- Hinge axle between the body and one leg upright of a walking robot. Four a year.
- Datum: the inner face of the body's channel; distances run outward.
- Body channel from 0 to 32 mm, leg channel from 34.1 to 66.1 mm. Each has a bronze bushing of 4.8 mm bore in both walls.
- A collar of 4.8 mm bore sits at each end, from -7.5 to -1.1 mm and from 67.2 to 73.6 mm. Each is locked by an M4 set screw on the axle.
- Motion: the leg swings about ±7°.
- Load: up to 3 N m of bending in the gap between the channels, when the robot stands on one foot.
- Dry room. The axle is drawn out by hand whenever a leg comes off.

The bores fix the diameter at 3/16 inch, 4.76 mm, so strength has to come from the material. With its flat the section has a modulus of about 9.6 mm³, and 3000 N mm gives 310 MPa. 6061 aluminium would yield at that. Tempered 42CrMo4 rod yields at 750 MPa or more, a factor of at least 2.4.

One flat, 2 mm from the axis, runs from end to end. Both set screws bear on it, so they can't slip round, and any burr they raise stays below the round and doesn't score the bushings when the axle is drawn out. It also lets the collars sit anywhere along the length.

The collars span 81 mm over their outer faces. The axle is 90 mm long, so about 8 mm stands proud at the outer end and can be gripped. Both ends have a 0.3 mm chamfer to lead into the bores.

CAD program (CadQuery, mm):

```python
"""Hip axle. z runs outward from its inner end, which lies at -8.45 mm from the brief's datum."""

import cadquery as cq

AXLE = 4.76
AXLE_FLAT = 2
CHAMFER = 0.3
HIP_AXLE = 90
length = HIP_AXLE

result = (
    cq.Workplane("XY")
    .circle(AXLE / 2)
    .extrude(length)
    .faces("<Z or >Z")
    .edges()
    .chamfer(CHAMFER)
    .cut(cq.Workplane("XY").box(AXLE, AXLE, length, centered=(False, True, False)).translate((AXLE_FLAT, 0, 0)))
)
```
